Two legs a year are needed for the throwing arm of a combat robot; each runs down behind the scoop at 48° from the knee, where it is welded to a level rail of 50 x 50 mm box tube, to a bar behind the lip. Measured down the slope from the knee's outer corner, a 50 mm cross tube with an 80 x 50 x 4 mm doubler meets the leg's inner face at 99 mm, the scoop's sheet lies on its front face from 132 mm, and the lip bar begins at 481 mm. With the ram at full thrust and the lip held fast, the leg sees 2.2 kN m of bending and 15 kN along its length at the doubler's upper edge, 59 mm down; the arm should be light, since it has to be thrown open.

The hardest-worked plain section lies at 59 mm, just above the doubler. A 50 x 50 x 2.5 mm box tube has a section modulus of 6.9 cm³ and an area of 463 mm², so the stress is 2.2 kN m / 6.9 cm³ + 15 kN / 463 mm² = 350 MPa. S355 just bears that in this rare case, with no margin. A thicker wall would be safer, but would add mass that the ram must throw.

The section matches the rail's, so all four walls meet at the knee. The leg's upper end is mitred at 24°, half of the 48° bend, which makes both cut faces the same size and gives an even weld all round.

The lower end is sawn square and butts on the lip bar, 470 mm from the knee on the centre line. The flat faces take scoop and doubler without fitting, and there are no holes to weaken the tube.

CAD program (CadQuery, mm):

```python
"""Leg.

Drawn along X from the middle of its square lower end, at the origin, up to the mitred knee; Z points out of its front face, on which the scoop lies.
"""

import math
import cadquery as cq

RAIL, RAIL_WALL, RAIL_CORNER = 50, 2.5, 4  # box section
SLOPE = 48
LIP_TOP = 481

MITRE = SLOPE / 2
LEG_L = LIP_TOP - RAIL / 2 * math.tan(math.radians(MITRE))  # to the knee, on the centre line
size = RAIL
wall = RAIL_WALL
corner = RAIL_CORNER
length = LEG_L
end = MITRE

bore = (
    cq.Workplane("YZ")
    .rect(size - 2 * wall, size - 2 * wall)
    .extrude(length + 2 * size)
    .edges("|X")
    .fillet(corner - wall)
)

# everything beyond the mitre
lean = size * math.tan(math.radians(end))
offcut = (
    cq.Workplane("XZ")
    .polyline([
        (length - lean, -size),
        (length + 3 * size, -size),
        (length + 3 * size, size),
        (length + lean, size),
    ])
    .close()
    .extrude(size, both=True)
)

tube = (
    cq.Workplane("YZ")
    .rect(size, size)
    .extrude(length + 2 * size)
    .edges("|X")
    .fillet(corner)
    .cut(bore)
    .cut(offcut)
)

result = tube
```
